A toy penguin's two shoulder servos sit side by side, and its bow tie hangs in front of them. One piece should join all of this.

Measure from the middle of the piece, x sideways and z up. From behind, each servo brings two split pins, at x=±12, z=±4. From the front, two posts of the bow tie bring pins at x=±4, z=±4, and two side beams one each at x=±20, z=-4. Servo faces and bow-tie parts are 8.2 mm apart. Every pin is 4.8 mm across and 8 mm long on this side, with a 6.2 mm collar 0.75 high and a lip that springs out at the far end.

A child may lift the robot by its bow tie: 8.5 N, pulling forward. It is an indoor toy, and we make 50,000 a year.

All ten pins fall on an 8 mm grid of six by two, so the piece is a flat block with that grid: 47.8 x 15.8 mm. I keep the two corner holes that nothing uses. The block then has no right way up. A child can still fit it one hole to the side, where the servo pins find holes too, so the building steps must show it in the middle.

It is 7.8 mm thick, which fills the gap with 0.2 mm to spare on each face. Every pin hole is 4.9 mm with a counterbore at both ends: one takes the collar, the other lets the lip open. Pins can thus come from either side.

Lifted by the bow tie, it works as a beam between the servo pins, 24 mm apart: 8.5 x 24 / 4 = 51 N mm. Across two holes 6 mm of width is left, and 2.8 at the counterbores. That makes about 46 mm³, so the stress is about 1 MPa.

That suits ABS. It is injection moulded in a plain two-plate mould, parted through the middle, with core pins that meet there.

With the pin holes alone, a lump 6.4 mm across stands between each four of them, twice the 3.1 mm between neighbouring holes, and ABS sinks or forms voids there. So the block has five more through holes of 2.6 mm, at x=0, ±8 and ±16 and z=0; they leave no lump over about 4 mm, and miss the weak section across the pin holes.

The model, in CadQuery:

```python
"""Chest plate, about its middle. It lies flat: its height, z in the brief, runs along y here, and its thickness along z."""

from math import radians, tan
import cadquery as cq

PITCH = 8
HALF = PITCH / 2
SHY = 0.1  # every face stands this far back from its grid plane
BEAM = PITCH - 2 * SHY
BORE, COUNTERBORE, SEAT = 4.9, 6.5, 0.8  # pin hole; SEAT is the counterbore's depth from the grid plane, so 0.7 from the face
CORE_HOLE = 2.6  # the small holes between the pin holes, against sink marks and voids
DRAFT = 0.6
SLOPE = tan(radians(DRAFT))


def turned(profile):
    """A body of revolution about z, from (radius, z) corners."""
    return cq.Workplane("XZ").polyline(profile).close().revolve(360, (0, 0), (0, 1)).val()


def pin_hole(bore=BORE):
    """A through hole about the origin, counterbored at both ends and narrowest where the core pins meet."""
    r, floor = COUNTERBORE / 2, HALF - SEAT
    upper = [(bore / 2 + SLOPE * floor, floor), (r - 0.03, floor), (r, HALF + 0.05), (0, HALF + 0.05)]
    return turned([*[(x, -z) for x, z in upper[::-1]], (bore / 2, 0), *upper])


def core_hole():
    """A small through hole about the origin, narrowest where its core pins meet."""
    r = CORE_HOLE / 2
    mouth = r + SLOPE * HALF
    return turned([(0, -HALF), (mouth, -HALF), (r, 0), (mouth, HALF), (0, HALF)])


outline = cq.Sketch().rect(6 * PITCH - 2 * SHY, 2 * PITCH - 2 * SHY).vertices().fillet(BEAM / 2)
pin, core = pin_hole(), core_hole()

plate = (
    cq.Workplane("XY")
    .placeSketch(outline)
    .extrude(BEAM / 2, taper=DRAFT)
    .mirror("XY", union=True)
)
plate = plate.rarray(PITCH, PITCH, 6, 2).cutEach(lambda loc: pin.moved(loc))
plate = plate.rarray(PITCH, PITCH, 5, 1).cutEach(lambda loc: core.moved(loc))  # one between each four pin holes

result = plate
```
